Eight earthed steel rods draw together the beams that press a transformer's coils endwise. They pass close to the 10 kV windings, and each needs an insulating cover.

- Rod: M16, upright.
- Winding: its nearest surface is 15 mm from the rod's surface.
- Beams: 520 mm apart, face to face. They come up to 2 mm closer when the coils are retightened after drying. The cover must take none of the rods' clamping force.
- Steel end plates stand 12.5 mm from the axis of the four outer rods.
- Voltage: 35 kV for one minute, 75 kV impulse.
- Vacuum drying, then oil at up to 100 °C.
- 1600 pieces a year.

Bare steel beside a 10 kV coil is a weak place in the oil, because a discharge can start on the thread's edges. A tube of glued kraft paper, wound on a mandrel, covers them. Paper dries under vacuum with the coils and then soaks up oil, so no air stays in its wall.

The 17 mm bore slides over the M16 rod. A 2.5 mm wall brings the outside to 22 mm, which leaves 12 mm of oil to the winding. At the outer rods it clears the end plates by 12.5 − 11 = 1.5 mm, so there is little room for a thicker wall.

The tube is 515 mm long in a space of 520 mm. After retightening 3 mm are still free, so the beams press on the coils and never on the sleeve.

The part in FreeCAD (millimetres):

```python
"""Tie sleeve."""

import FreeCAD as App
import Part
from FreeCAD import Vector

BASE_H = 120
FLOOR_T = 8
FLOOR_Z = BASE_H + FLOOR_T
WINDOW_H = 534
PACKETS = ((200, 113), (190, 124), (175, 135), (155, 144), (135, 150), (110, 154), (80, 157))  # strip width, half depth
CORE_W = PACKETS[0][0]
FOOT_T = 10
FOOT_PAD_T = 3
CUSHION_H = 10
FOOT_Z = FLOOR_Z + CUSHION_H
LOWER_YOKE_Z = FOOT_Z + FOOT_T + FOOT_PAD_T + CORE_W / 2
UPPER_YOKE_Z = LOWER_YOKE_Z + WINDOW_H + CORE_W
COIL_Z = (LOWER_YOKE_Z + UPPER_YOKE_Z) / 2
SLEEVE_D = 22
SLEEVE_PLAY = 5
SPACER_T = 15
COIL_H = 490
COIL_FOOT_Z, COIL_TOP_Z = COIL_Z - COIL_H / 2, COIL_Z + COIL_H / 2
SUPPORT_Z, BEAM_Z = COIL_FOOT_Z - SPACER_T, COIL_TOP_Z + SPACER_T  # the faces that bear on the spacer blocks
M16_BORE = 17
outside = SLEEVE_D
bore = M16_BORE
height = BEAM_Z - SUPPORT_Z - SLEEVE_PLAY

piece = Part.makeCylinder(outside / 2, height).cut(Part.makeCylinder(bore / 2, height))

result = piece
Part.show(result)
```
